- Holds a hub on the end of a 12 mm shaft, under one M5 button-head screw with a 9.5 mm head.
- Used in three places on each robot, two wheels and one crank: 450 a year.
- The shaft ends 0.5 mm below the hub's face, so the washer bears on the hub alone.
- The hub's bore has a 0.5 mm chamfer at the wheels. Its keyway reaches 7.8 mm from the axis and should be covered.
- At the wheels the face lies in a recess 25 mm across and 4 mm deep. The crank's face is open and 28 mm across.
- Clamp force: about 5 kN.
- Handled during repairs, in dry air.

The washer bridges the 12 mm bore, so thickness matters more than in a standard M5 washer. At the edge of the screw's head the shear area is π x 9.5 x 2.5 = 75 mm², and 5 kN gives 67 MPa. That is comfortable for stainless 303, which yields at about 240 MPa, but bending governs. The head's edge presses 1.75 mm inside the 13 mm mouth of the chamfered bore, so the washer's section carries 5000 x 1.75 / 2π = 1390 N mm. It is 7.25 mm wide from hole to rim, which gives 1390 / (7.25 x 2.5² / 6) = 184 MPa on average. At the hole's edge the elastic figure is about twice that, so the metal there yields a little at the first tightening. The whole section yields only at 240 x 7.25 x 2.5² / 4 = 2720 N mm, nearly twice the load, so the washer holds.

At 20 mm across it covers the keyway, so the key cannot creep out. It bears on a ring 3.5 mm wide round the chamfered bore, and keeps 2.5 mm of play in the wheel's recess. The same size fits the crank's face, so one part serves all three places.

The hole is 5.5 mm. One outer edge has a 0.5 mm chamfer, which faces outward where hands touch it. It is faced, chamfered, drilled and parted off the bar in one chucking, and needs no coating.

The part in build123d (millimetres):

```python
"""End washer."""

from build123d import *

ABOVE = (Align.CENTER, Align.CENTER, Align.MIN)
LEAD_IN = 0.5
CLEAR = {3: 3.2, 4: 4.5, 5: 5.5, 6: 6.6}
WASHER_D = 20
WASHER_T = 2.5


def ring(outer, inner, length, lead=0):
    with BuildPart() as p:
        Cylinder(outer / 2, length, align=ABOVE)
        if inner:
            Hole(inner / 2)
        if lead:
            chamfer(p.edges().filter_by(GeomType.CIRCLE), lead)
    return p.part


with BuildPart() as p:
    add(ring(WASHER_D, CLEAR[5], WASHER_T))
    chamfer(p.edges().filter_by(GeomType.CIRCLE).group_by(Axis.Z)[-1].sort_by(SortBy.RADIUS)[-1], LEAD_IN)

result = p.part
```
